This plate closes the leg works of a toy spider; 60,000 a year. Datum: middle of the wheel axle, x to the tail, z up, mm.

Below it:
- Eight leg posts, rooted at z -3.6, 2.4 thick there; 2.2 tips from z 3.6 to 4.7 at x ±3.4 and ±10.2, y ±15.6. One may take 31 N sideways at mid height. Pillars between them also end at z 3.6.
- A sliding carrier, up to z 3.5.
- The gearbox, 8.4 wide, runs from x -12.25 out to the tail. Hold down its lugs: x ±8.7 to ±9.8, y to ±5.7, top z 3.6.
- 17 mm wheels, out to y ±6.45.
- Four hooks, x ±10.6 to ±11.7, y ±4.5 to ±6.6, with barbs out to x ±12.2, catching at z 4.8.

Above it:
- 1.4 pegs, 2.8 long, with shoulders at z 7.8: (-6.8, ±12), (6.6, ±13).
- Head sills to hold: x -10 and -4.5, y ±18.35, z 3.55.
- The eye insert, underside z 14, takes a 10 N push; support it at (-14.6, ±5.5) and (-2.5, ±8.6).

The posts decide this piece. Standing free, a post would see 31 N x 3.6 mm at its root, about 85 MPa. With its tip held that falls to about 32 MPa, which ABS still bears. So a 1.1 mm plate lies at z 3.6, with eight holes that grip the tips by 0.04 mm.

It is moulded in ABS and opens straight up and down. An 8.6 mm slot, open to the tail, passes the gearbox, and a 16.2 x 13.2 mm window clears the wheels. The plate beside the slot lies over the gearbox's lugs. Four notches let the hooks through to catch its edge by 0.4 mm.

Four 3.8 mm bosses rise to z 7.8 for the pegs. Three flats in each hole bite, and three are slack, so the press force stays low. Four small nibs reach 0.4 mm over the head's sills. Four props, 9.2 mm tall, end 0.1 mm under the eye insert, so a push on an eye ends in the deck.

The model, in CadQuery:

```python
"""Deck. It ties the tops of the eight hip posts; it also holds the gearbox down, props the eyes and catches the head"""

import math
import cadquery as cq

PLATE = 1.1
DRAFT = 0.7
PLAY = 0.2  # running clearance, across
CRUSH = 0.1
GRIP = 0.04
BARB = 0.4  # how deep a snap catches
PEG_D = 1.4
PEG_L = 2.8
STOUT_BOSS_D = 3.8
POST_D = 2.2
LEAD_IN = 0.3
EYE_WEB_Z = 14
EYE_PROPS = [(-14.6, 5.5), (-2.5, 8.6)]
HEAD_POST = (-6.8, 12)
PANEL_POST = (6.6, 13)
NIBS, NIB_W, NIB_Y = (-10, -4.5), 1.4, (17.4, 18.35)  # where the deck catches in the head's windows: x, width, y of the windows' back and of their sills
HIP_Y, HIP_PITCH = 15.6, 6.8
HIP_POST_D = 2.2
WORKS = 3.6  # the belly's floor lies this far below the axle and the deck this far above
HOOK_X, HOOK_Y, HOOK_CATCH = (10.6, 11.7), (4.5, 6.6), WORKS + PLATE + PLAY / 2
DECK_BOSS_Z = WORKS + PLATE + PEG_L + LEAD_IN
WHEEL_WINDOW = (16.2, 13.2)
DECK_SLOT = -12.5
DECK = [(-16.4, 0), (-16.4, 10), (-11.4, 17.8), (11.7, 17.8), (13.8, 14.4), (13.8, 4.3)]
UP = (0, 0, 1)
DOWN = (0, 0, -1)


def block(x, y, z):
    """A box between three pairs of limits."""
    size = [max(p) - min(p) for p in (x, y, z)]
    return cq.Workplane(origin=(min(x), min(y), min(z))).box(*size, centered=False)


def post(at, way, d, length, draft=DRAFT):
    """A round post of diameter d at its free end, thickening along way."""
    return cq.Workplane(obj=cq.Solid.makeCone(d / 2, d / 2 + length * math.tan(math.radians(draft)), length, cq.Vector(*at), cq.Vector(*way)))


def triangle(at, r, height):
    """A three-sided prism with its flats r from the axis; it points to +X, or to -X if r is negative."""
    half_side = r * math.sqrt(3)
    return (
        cq.Workplane("XY", origin=at)
        .polyline([(2 * r, 0), (-r, half_side), (-r, -half_side)])
        .close()
        .extrude(height)
    )


def peg_hole(at, way, d=PEG_D, depth=PEG_L + 0.3, tight=CRUSH):
    """What is cut for a peg: three flats that it crushes, like the ribs of a knurl, and three slacker ones between them."""
    sign = way[2]
    crushed = triangle(at, sign * (d - tight) / 2, sign * depth)
    slack = triangle(at, -sign * (d + tight - CRUSH / 2) / 2, sign * depth)
    mouth = cq.Solid.makeCone((d + LEAD_IN) / 2, (d - LEAD_IN) / 2, 1.5 * LEAD_IN, cq.Vector(*at), cq.Vector(*way))
    return crushed.intersect(slack).union(cq.Workplane(obj=mouth))


def whole(half):
    """An outline from its half, which starts on the centre line."""
    return [*half, *((x, -y) for x, y in reversed(half) if y)]


HIPS = [((n - 1.5) * HIP_PITCH, side * HIP_Y) for n in range(4) for side in (1, -1)]


def deck_nib(x):
    root, tip = NIB_Y[0], NIB_Y[1] + BARB
    return (
        cq.Workplane("YZ", origin=(x, 0, 0))
        .polyline([(root, WORKS), (tip, WORKS), (tip, WORKS + PLATE / 2), (NIB_Y[1] - 0.1, WORKS + PLATE), (root, WORKS + PLATE)])
        .close()
        .extrude(NIB_W / 2, both=True)
    )


deck = (
    cq.Workplane("XY", origin=(0, 0, WORKS))
    .polyline(whole([*DECK, (DECK_SLOT, DECK[-1][1]), (DECK_SLOT, 0)]))
    .close()
    .extrude(PLATE)
    .cut(cq.Workplane("XY").rect(*WHEEL_WINDOW).extrude(2 * WORKS))
    .edges("|Z")
    .filter(lambda e: abs(e.Center().y) > 9)
    .fillet(1)
)

hook_y = HOOK_Y[1] + PLAY
hook_slot = block((HOOK_X[0] - BARB - PLAY, HOOK_X[1] + PLAY / 2), (-hook_y, hook_y), (0, HOOK_CATCH))
deck = deck.cut(hook_slot).cut(hook_slot.mirror("YZ"))

for x, y in EYE_PROPS:
    for side in (1, -1):
        deck = deck.union(post((x, side * y, EYE_WEB_Z - PLAY / 2), DOWN, POST_D, EYE_WEB_Z - PLAY / 2 - WORKS - PLATE))

for x in NIBS:
    nib = deck_nib(x)
    deck = deck.union(nib).union(nib.mirror("XZ"))

bosses = [(x, side * y, DECK_BOSS_Z) for x, y in (HEAD_POST, PANEL_POST) for side in (1, -1)]
for top in bosses:
    deck = deck.union(post(top, DOWN, STOUT_BOSS_D, PEG_L + LEAD_IN)).cut(peg_hole(top, DOWN))

for x, y in HIPS:
    deck = deck.cut(peg_hole((x, y, WORKS), UP, HIP_POST_D, PLATE, GRIP))

result = deck
```
